- Keeps metal dust and oil mist out of a robot's elbow, between its housing and a removable plastic lid.
- Both rims are flat and 17 mm wide. They follow an opening made of a 95.5 mm radius about the datum and two corner arcs of 11 mm radius at (107, ±32), joined by straight lines.
- Seven M5 screws cross the rim: five at a radius of 104 mm, at 70, 125, 180, 235 and 290 degrees, and two at (120.8, ±45.8).
- The lid is set to stand 2 mm off the housing. It is thin and must not be bowed by the seal.
- Opened for service a few times in its life.
- 30 a year.

A thin lid on seven screws can't press hard, so the seal must close under little force. Soft closed-cell NBR sponge does, and its closed cells don't soak up oil.

It is 3 mm thick. In the 2 mm gap it is squeezed by a third, which takes up unevenness in a milled rim and a plastic lid.

The band is the full 17 mm wide. Round each 5.5 mm screw hole that leaves 5.75 mm of foam on either side, so the seal isn't broken at the screws, and the screws hold the gasket in place while the lid goes on.

A knife plotter cuts the outline from sheet and punches the holes in the same setting. A laser must not be used: closed-cell NBR sponge is commonly blended with PVC, which gives off hydrogen chloride when it burns. At 30 a year a cutting die would hardly be used.

The part in build123d (millimetres):

```python
"""Elbow gasket."""

import math
from typing import NamedTuple
from build123d import *

PITCH = {3: 0.5, 4: 0.7, 5: 0.8, 6: 1, 8: 1.25, 10: 1.5, 12: 1.75, 16: 2, 20: 2.5, 24: 3}
CLEARANCE = {3: 3.4, 4: 4.5, 5: 5.5, 6: 6.6, 8: 9, 10: 11, 12: 13.5, 16: 17.5, 20: 22}
CAP_HEAD = {3: (5.5, 2.5), 4: (7, 3), 5: (8.5, 4), 6: (10, 5), 8: (13, 6), 10: (16, 8), 16: (24, 14)}  # diameter, key
WAYS = {"+X": (1, 0, 0), "-X": (-1, 0, 0), "+Y": (0, 1, 0), "-Y": (0, -1, 0), "+Z": (0, 0, 1), "-Z": (0, 0, -1)}
SNUG = 0.01  # a bearing's pressed ring is this tight: k5 on a shaft, M7 in a housing


class Holes(NamedTuple):
    """Like holes in one face. The points are the two coordinates that lie in that face."""

    face: str
    level: float
    points: list
    d: float
    depth: float
    kind: str = "drilled"  # drilled, reamed or tapped
    through: bool = True
    seat: tuple = (0, 0)  # counterbore: diameter, depth
    fine: float = 0  # the pitch, where it isn't the coarse one

    def pitch(self):
        return (self.fine or PITCH[self.d]) if self.kind == "tapped" else 0

    def mouths(self):
        at = "XYZ".index(self.face[1])
        return [Vector(*point[:at], self.level, *point[at:]) for point in self.points]

    def places(self):
        """Where a screw's head bears, with z out of the hole."""
        out = Vector(WAYS[self.face])
        return [Location(Plane(mouth - out * self.seat[1], z_dir=out)) for mouth in self.mouths()]

    def threads(self):
        out = Vector(WAYS[self.face])
        return [{"male": False, "d": self.d, "pitch": self.pitch(), "from": list(mouth), "to": list(mouth - out * self.depth)} for mouth in self.mouths()]


class LeadIn(NamedTuple):
    """The chamfer at the mouth of a bore, or at the end of a spigot."""

    face: str
    level: float
    d: float
    size: float = 0.5
    at: tuple = (0, 0)
    spigot: bool = False


def clear(face, level, points, screw, depth, seat=(0, 0)):
    return Holes(face, level, points, CLEARANCE[screw], depth, seat=seat)


def tapped(face, level, points, screw, depth, through=False, fine=0):
    return Holes(face, level, points, screw, depth, "tapped", through, fine=fine)


def reamed(face, level, points, d, depth, through=False):
    return Holes(face, level, points, d, depth, "reamed", through)


def polar(radius, angles, centre=(0, 0)):
    return [(centre[0] + radius * math.cos(math.radians(a)), centre[1] + radius * math.sin(math.radians(a))) for a in angles]


def circle_of(radius, count, centre=(0, 0)):
    """A bolt circle that straddles both centre lines."""
    return polar(radius, [(k + 0.5) * 360 / count for k in range(count)], centre)


def corners(x, y, centre=(0, 0)):
    return [(centre[0] + i * x, centre[1] + j * y) for i, j in ((1, 1), (-1, 1), (-1, -1), (1, -1))]


def grown(circles, by):
    return [(x, y, r + by) for x, y, r in circles]


def housing_bore(bearing):
    return bearing[1] - SNUG


class Servo(NamedTuple):
    """A bought servo. Its flange face is z = 0, its shaft points up, and stator, brake and resolver follow below."""

    frame: float
    pilot: float
    bolts: float  # half the side of the square of screws
    screw: int
    flange: float
    shaft: float
    reach: float
    stator: float
    brake: float
    resolver: float

    def length(self):
        return self.stator + self.brake + self.resolver

    def holes(self):
        return clear("-Z", -self.flange, corners(self.bolts, self.bolts), self.screw, self.flange)


ELBOW_SERVO = Servo(80, 70, 32, 5, 8, 14, 38, 122, 32, 22)
PILOT_HEIGHT = 3
SEAL_SEAT = 1.6


class Spur(NamedTuple):
    """A spur gear: its teeth run from z0 to z1, and its hub on to z_hub."""

    module: float
    teeth: int
    z0: float
    z1: float
    bore: float
    hub: float
    z_hub: float

    def tip(self):
        return self.module * (self.teeth / 2 + 1)

    def backlash(self):
        """Off each gear, so 0.04 modules in the mesh."""
        return 0.02 * self.module

    def blank(self):
        return [(self.bore / 2, self.z_hub, 0.5), (self.hub / 2, self.z_hub, 0.3), (self.hub / 2, self.z0), (self.tip(), self.z0), (self.tip(), self.z1), (self.bore / 2, self.z1, 0.5)]


class Drive(NamedTuple):
    """A hollow cycloidal reducer with its spur stage. Its seat is z = 0, the output is above and the motor lies below, toward +x."""

    name: str
    ratio: float
    flange: float
    flange_height: float
    pilot: float
    back: float
    front: float
    carrier: float
    race: float  # outer diameter of the main bearings
    case_circle: tuple  # radius, count; M10
    output_circle: tuple  # radius, count, screw, level of its head
    rear_circle: tuple  # radius, screw
    height: float  # of the gear case
    bearing: tuple  # on the input sleeve: bore, outside, width
    wheel: Spur
    pinion: Spur
    set_screw: tuple
    tube: tuple  # outside, bore, flange, level of its far end
    tube_circle: tuple  # radius, count, screw
    tube_seal: tuple  # in the link that the carrier turns: outside, width
    servo: Servo

    def offset(self):
        return self.wheel.module * (self.wheel.teeth + self.pinion.teeth) / 2

    def floor(self):
        return -self.back - self.height

    def outline(self):
        """The gear case: a round body and the motor's square."""
        servo = self.servo
        return [(0, 0, self.pilot / 2 + 1.5), *((self.offset() + servo.bolts, side * servo.bolts, servo.frame / 2 - servo.bolts) for side in (-1, 1))]

    def case_holes(self):
        return clear("+Z", self.flange_height, circle_of(*self.case_circle), 10, self.flange_height)

    def output_holes(self):
        radius, count, screw, head = self.output_circle
        rear = 6 - self.back
        return clear("-Z", rear, circle_of(radius, count), screw, self.front - rear, (CAP_HEAD[screw][0] + 1.5, head - rear))

    def case_dowel(self):
        return reamed("-Z", 0, [(self.case_circle[0], 0)], LINK_DOWEL[0], LINK_DOWEL[1] / 2 + 1)

    def carrier_dowel(self):
        return reamed("+Z", self.front, [(self.output_circle[0], 0)], LINK_DOWEL[0], LINK_DOWEL[1] / 2 + 1)

    def rear_points(self):
        return polar(self.rear_circle[0], range(60, 301, 48))

    def rear_taps(self):
        return tapped("-Z", -self.back, self.rear_points(), self.rear_circle[1], 14)

    def gear_case_holes(self):
        return clear("-Z", self.floor(), self.rear_points(), self.rear_circle[1], self.height)

    def motor_taps(self):
        return tapped("-Z", self.floor(), corners(self.servo.bolts, self.servo.bolts, (self.offset(), 0)), self.servo.screw, self.servo.screw + 7)

    def tube_taps(self):
        return tapped("-Z", self.floor(), circle_of(*self.tube_circle[:2]), self.tube_circle[2], 9)

    def tube_holes(self):
        return clear("-Z", self.floor() - TUBE_FLANGE, circle_of(*self.tube_circle[:2]), self.tube_circle[2], TUBE_FLANGE)

    def dowel_seats(self):
        return reamed("-Z", self.floor(), polar(self.tube_circle[0], (90, 270)), 6, 9)

    def dowel_holes(self):
        return reamed("-Z", self.floor() - TUBE_FLANGE, self.dowel_seats().points, 6, TUBE_FLANGE, True)

    def plug_tap(self):
        """Grease goes in at one, while air leaves by the other."""
        return tapped("-Z", self.floor(), polar(50, (150, 210)), 8, self.wheel.z_hub - self.floor(), True)

    def tube_profile(self, nose=0):
        """A cone opens the seal's lip. What goes ahead of it, the nose, is thinner than the free lip."""
        outside, bore, flange, end = self.tube
        low, tip = self.floor() - TUBE_FLANGE, (outside - SEAL_CONE[0]) / 2
        cone = [(outside / 2 - 0.02, end - nose - SEAL_CONE[1]), (tip, end - nose)]
        return [(bore / 2, low, 1.5), (flange / 2, low, 0.5), (flange / 2, self.floor()), (outside / 2 - 0.02, self.floor()), *cone, *([(tip, end, 1)] if nose else []), (bore / 2, end, 1)]

    def gear_case_bores(self):
        """Diameter, x, and the two levels of: wheel chamber, bearing seat, relief under the inner ring, tube bore, pinion pocket, and motor pilot with its O-ring."""
        top, seat = PILOT_HEIGHT - self.back, self.wheel.z_hub
        return [
            (2 * self.wheel.tip() + 6, 0, seat, top),
            (housing_bore(self.bearing), 0, seat - self.bearing[2], seat),
            (self.bearing[1] - 6, 0, seat - self.bearing[2] - 1, seat),
            (self.tube[0], 0, self.floor(), seat),
            (2 * self.pinion.tip() + 5, self.offset(), self.floor(), -self.back - 4),
            (self.servo.pilot, self.offset(), self.floor(), self.floor() + PILOT_HEIGHT + SEAL_SEAT),
        ]

    def gear_case_lead_ins(self):
        """The spigot and the bearing seat, from above; the tube's bore and the motor's pilot, from below."""
        above = [LeadIn("+Z", PILOT_HEIGHT - self.back, self.race - 0.04, spigot=True), LeadIn("+Z", self.wheel.z_hub, housing_bore(self.bearing), 0.8)]
        return above, [LeadIn("-Z", self.floor(), self.tube[0], 0.8), LeadIn("-Z", self.floor(), self.servo.pilot, at=(self.offset(), 0))]

    def pinion_tap(self):
        return tapped("-X", -self.pinion.hub / 2, [(0, (self.pinion.z0 + self.pinion.z_hub) / 2)], self.set_screw[0], self.pinion.hub / 2, True)


TUBE_FLANGE = 6
LINK_DOWEL = (8, 18)
SEAL_CONE = (3.5, 6)  # the lead-in for a shaft seal, as in DIN 3760: off the diameter, length
ELBOW = Drive("Elbow", 32.54, 222, 20, 182, 26, 36, 134, 158, (102, 8), (50, 12, 8, -8), (85, 5), 44, (50, 65, 7),
              Spur(1.5, 79, -47, -33, 50, 58, -48), Spur(1.5, 21, -48, -32, 14, 26, -62), (4, 6), (38, 30, 62, 62), (25, 4, 4), (55, 7), ELBOW_SERVO)
GASKET = 3
WINDOW_ROOM = 3
LID_RIM = 17


def window(drive):
    """The opening that a drive goes in by."""
    return grown(drive.outline(), WINDOW_ROOM)


def lid_points(drive):
    (_, _, radius), *lobes = grown(window(drive), LID_RIM / 2)
    return polar(radius, range(70, 291, 55)) + [polar(r, (math.copysign(45, y),), (x, y))[0] for x, y, r in lobes]


def tangents(circles):
    """Round the circles anticlockwise: each with the angles at which the outline meets and leaves it."""
    x0, y0 = (sum(circle[k] for circle in circles) / len(circles) for k in (0, 1))
    ring = sorted(circles, key=lambda c: math.atan2(c[1] - y0, c[0] - x0))
    leave = [math.degrees(math.atan2(b[1] - a[1], b[0] - a[0]) - math.acos((a[2] - b[2]) / math.dist(a[:2], b[:2]))) for a, b in zip(ring, ring[1:] + ring[:1])]
    return [(circle, leave[k - 1], leave[k - 1] + (leave[k] - leave[k - 1]) % 360) for k, circle in enumerate(ring)]


def hull(circles, plane=Plane.XY):
    """The face that a band round these circles (x, y, radius) encloses."""
    if len(circles) == 1:
        return plane * Face(Wire.make_circle(circles[0][2], Plane(circles[0][:2])))
    arcs = [polar(r, (start, (start + end) / 2, end), (x, y)) for (x, y, r), start, end in tangents(circles)]
    edges = [edge for arc, after in zip(arcs, arcs[1:] + arcs[:1]) for edge in (Edge.make_three_point_arc(*arc), Edge.make_line(arc[2], after[0]))]
    return plane * Face(Wire(edges))


def plane_at(axis, level):
    """The plane across an axis; a sketch on it takes the two other coordinates in their order."""
    return {"X": Plane.YZ.offset(level), "Y": Plane.XZ.offset(-level), "Z": Plane.XY.offset(level)}[axis]


def prism(circles, start, end, axis="Z", mode=Mode.ADD):
    extrude(hull(circles, plane_at(axis, start)), end - start, dir=WAYS["+" + axis], mode=mode)


def rod(d, start, end, axis="Z", at=(0, 0), mode=Mode.ADD):
    prism([(*at, d / 2)], start, end, axis, mode)


def bore(d, start, end, axis="Z", at=(0, 0)):
    rod(d, start, end, axis, at, Mode.SUBTRACT)


def drill(*groups):
    """Cuts the holes. Under a blind thread the core hole goes three pitches further, and under a blind reamed hole 1 mm."""
    for group in groups:
        cuts = [(group.d, group.depth), group.seat]
        if group.kind == "tapped" and not group.through:
            cuts.append((group.d - group.pitch(), group.depth + 3 * group.pitch()))
        if group.kind == "reamed" and not group.through:
            cuts.append((group.d - 0.2, group.depth + 1))
        with Locations(*(Plane(mouth, z_dir=WAYS[group.face]) for mouth in group.mouths())):
            for d, depth in cuts:
                if d:
                    Cylinder(d / 2, depth, align=(Align.CENTER, Align.CENTER, Align.MAX), mode=Mode.SUBTRACT)


def pierce(points, d, sheet):
    drill(Holes("+Z", sheet, points, d, sheet))


opening = window(ELBOW)
rim = LID_RIM
points = lid_points(ELBOW)

with BuildPart() as gasket:
    prism(grown(opening, rim), 0, GASKET)
    prism(opening, 0, GASKET, mode=Mode.SUBTRACT)
    pierce(points, CLEARANCE[5], GASKET)

result = gasket.part
```
